Driving a toy robot's track is this part's job, with 0.18 N m at stall and 38 N of wheel load; 10,000 are made a year. Positions count from the track's middle, outward positive. The chain has a 10 mm pitch, 4 mm barrels on a radius of 27.2 mm, a 5 mm gap between its cheeks, closed by a web 2.1 mm outside the barrels' centres, and edges 3.8 mm inside them. A fixed sleeve with a 10.2 mm bore, narrowing inward by 0.6° a side, ends at −0.3 mm; the gearmotor's case begins at −22.5, and its 3 mm shaft, 2.5 across the flat, ends at −12.8. From outside comes a 6 mm stub axle that reaches in to −8.5 mm and has its collar at +7.5.

A 10 mm pitch on a radius of 27.2 mm means 17 teeth. They are 4 mm thick in the 5 mm gap and thin to 2 mm at the tips, which leads a link that has drifted sideways back. The drum below is 43.6 mm across and stays about 1 mm clear of the links.

The wheel load belongs in the sleeve, so a long 9.9 mm journal runs there, tapered like the bore. The shaft is there to turn it. The D-shaped hole begins 0.8 mm from the motor case and holds 8.9 mm of shaft. At stall the edge of the flat is pressed with some 55 MPa, which acetal, yielding at about 65, only just stands. Four crush ribs, 0.2 mm tight across, take out the play.

A 6.3 mm bore from the outside takes the stub axle. Moulded acetal runs dry in the sleeve, which is ABS. The chain is acetal too, a pair that wears and squeaks more when dry. Its barrels press on the wheel with the 38 N of wheel load as well as a pull of about 7 N at stall, though each slides only some 0.7 mm as its link swings by 21° onto the wheel or off it. Whether wear and noise stay low enough, a long run under load must still show. A 1.8 mm drum and a 2.6 mm web with seven shallow dimples keep the walls thin.

CAD program (CadQuery, mm):

```python
"""Sprocket."""

import math
import cadquery as cq

PITCH = 20  # hole grid
HOLE_D = 10.2
PLAY = 0.3  # between moulded pieces that slide or turn; it comes off the journal, and is added to the stub axle's bore
STUD_D = HOLE_D - PLAY
LEAD_IN = 0.4
DRAFT = 0.6
REACH = 11.5  # from the frame's last row of holes to the side plate
EDGE = 2 * PITCH + REACH  # inner face of the side plate that has the sleeve; like TRACK_Y and KEEPER_Y, from the robot's middle
LINK_PITCH = 10
BARREL_D = 4
TRACK_Y = 69.5
TEETH, TOOTH_T, TIP_R, GULLET_R = 17, 4, 28.3, 3.3
TIP_T, TAPER_R = 2, 25.3  # the teeth thin toward their tips, and lead a link that has drifted sideways back
PITCH_R = LINK_PITCH / 2 / math.sin(math.pi / TEETH)
DRUM_D, DRUM_W, DRUM_WALL, WEB_T = 43.6, 12, 1.8, 2.6
DIMPLES = 7
DIMPLE_D = 8
DIMPLE_R = 14.4
KEEPER_Y = 77  # inner face of the nut or collar that keeps a wheel on
STUB_D, STUB_L, SPROCKET_HUB_D = 6, 16, 11  # journal of the stub axle, and the hub round it
HUB_OUT = KEEPER_Y - TRACK_Y - PLAY
SHAFT_D, SHAFT_FLAT, SHAFT_L = 3, 2.5, 9.7
CRUSH, CRUSH_R, CRUSH_L = 0.1, 0.3, 3  # ribs in the sprocket's D bore: 0.2 tight across, pressed on with about 45 N
MOTOR_PAD = 4.5


def lean(height, angle=DRAFT):
    return height * math.tan(math.radians(angle))


def turned(points):
    """Solid of revolution about Z, from (radius, z) points."""
    return cq.Workplane("XZ").polyline(points).close().revolve(360, (0, 0, 0), (0, 1, 0))


def wheel_blank(hub_d):
    """Toothed ring, drum, web and outer hub; z = 0 is the middle of the track and +z points outward."""
    drum, half, hub = DRUM_D / 2, DRUM_W / 2, hub_d / 2
    ring = (
        cq.Sketch()
        .circle(TIP_R)
        .parray(PITCH_R - BARREL_D / 2 - 0.1 + GULLET_R, 0, 360, TEETH)
        .circle(GULLET_R, mode="s")
        .reset()
        .vertices()
        .fillet(1.1)
        .reset()
        .circle(drum - 1, mode="s")
    )
    wheel = cq.Workplane("XY").placeSketch(ring).extrude(TOOTH_T / 2, both=True)

    flank = cq.Vector(TIP_R - TAPER_R, (TIP_T - TOOTH_T) / 2)
    start = cq.Vector(TAPER_R, TOOTH_T / 2)
    taper = turned([start - flank * 0.5, start + flank * 1.5, cq.Vector(TIP_R + 2, TOOTH_T)])
    wheel = wheel.cut(taper).cut(taper.mirror("XY"))

    section = (
        cq.Sketch()
        .polygon([
            (0, 0), (drum - DRUM_WALL - 0.1, 0), (drum - DRUM_WALL, -half), (drum - 0.1, -half), (drum, 0), (drum - 0.1, half), (drum - DRUM_WALL, half),
            (drum - DRUM_WALL - 0.1, WEB_T), (hub, WEB_T), (hub - 0.1, HUB_OUT), (0, HUB_OUT), (0, 0),
        ])
        .vertices(">>Y[-2] or >>Y[-3]")
        .fillet(0.7)
    )
    wheel = wheel.union(cq.Workplane("XZ").placeSketch(section).revolve(360, (0, 0, 0), (0, 1, 0)))

    dimple = turned([
        (0, WEB_T / 2), (DIMPLE_D / 2, WEB_T / 2), (DIMPLE_D / 2, WEB_T - LEAD_IN),
        (DIMPLE_D / 2 + LEAD_IN, WEB_T), (0, WEB_T),
    ]).val()
    dimples = cq.Workplane("XY").polarArray(DIMPLE_R, 0, 360, DIMPLES).eachpoint(lambda loc: dimple.moved(loc), True)
    return wheel.cut(dimples)


SPROCKET_FLOOR = EDGE - MOTOR_PAD + SHAFT_L + 1.5 - TRACK_Y  # where the outer bore meets the D bore

end, bore = EDGE - MOTOR_PAD + 0.8 - TRACK_Y, (STUB_D + PLAY) / 2

# journal that runs in the side plate's sleeve
journal = turned([
    (0, end), (STUD_D / 2 - lean(-end) - LEAD_IN, end), (STUD_D / 2 - lean(-end - LEAD_IN), end + LEAD_IN), (STUD_D / 2, 0), (0, 0),
])

# bore for the stub axle
mouth = bore + lean(STUB_L)
stub_bore = turned([
    (0, SPROCKET_FLOOR), (mouth - lean(HUB_OUT - SPROCKET_FLOOR), SPROCKET_FLOOR), (mouth, HUB_OUT - LEAD_IN),
    (mouth + LEAD_IN, HUB_OUT), (0, HUB_OUT),
])

# 3 mm D shaft of the gearmotor
d_section = (
    cq.Sketch()
    .circle(SHAFT_D / 2 + 0.05)
    .push([(0, SHAFT_FLAT)])
    .rect(SHAFT_D, SHAFT_D, mode="s")
    .reset()
)
d_bore = cq.Workplane("XY", origin=(0, 0, end)).placeSketch(d_section).extrude(SPROCKET_FLOOR - end)

# grip the shaft, and hold it on its flat
rib_z = SPROCKET_FLOOR - 1.5 - CRUSH_L
rib = turned([(0, rib_z - 1.5), (0.1, rib_z - 1.5), (CRUSH_R, rib_z), (CRUSH_R, SPROCKET_FLOOR), (0, SPROCKET_FLOOR)]).val()
ribs = (
    cq.Workplane("XY")
    .polarArray(SHAFT_D / 2 - CRUSH + CRUSH_R, 180, 180, 4)
    .eachpoint(lambda loc: rib.moved(loc), True)
)

shaft_lead_in = turned([(0, end), (SHAFT_D / 2 + LEAD_IN, end), (SHAFT_FLAT - SHAFT_D / 2 - 0.1, end + 1), (0, end + 1)])

result = (
    wheel_blank(SPROCKET_HUB_D)
    .union(journal)
    .cut(stub_bore)
    .cut(d_bore)
    .union(ribs)
    .cut(shaft_lead_in)
)
```
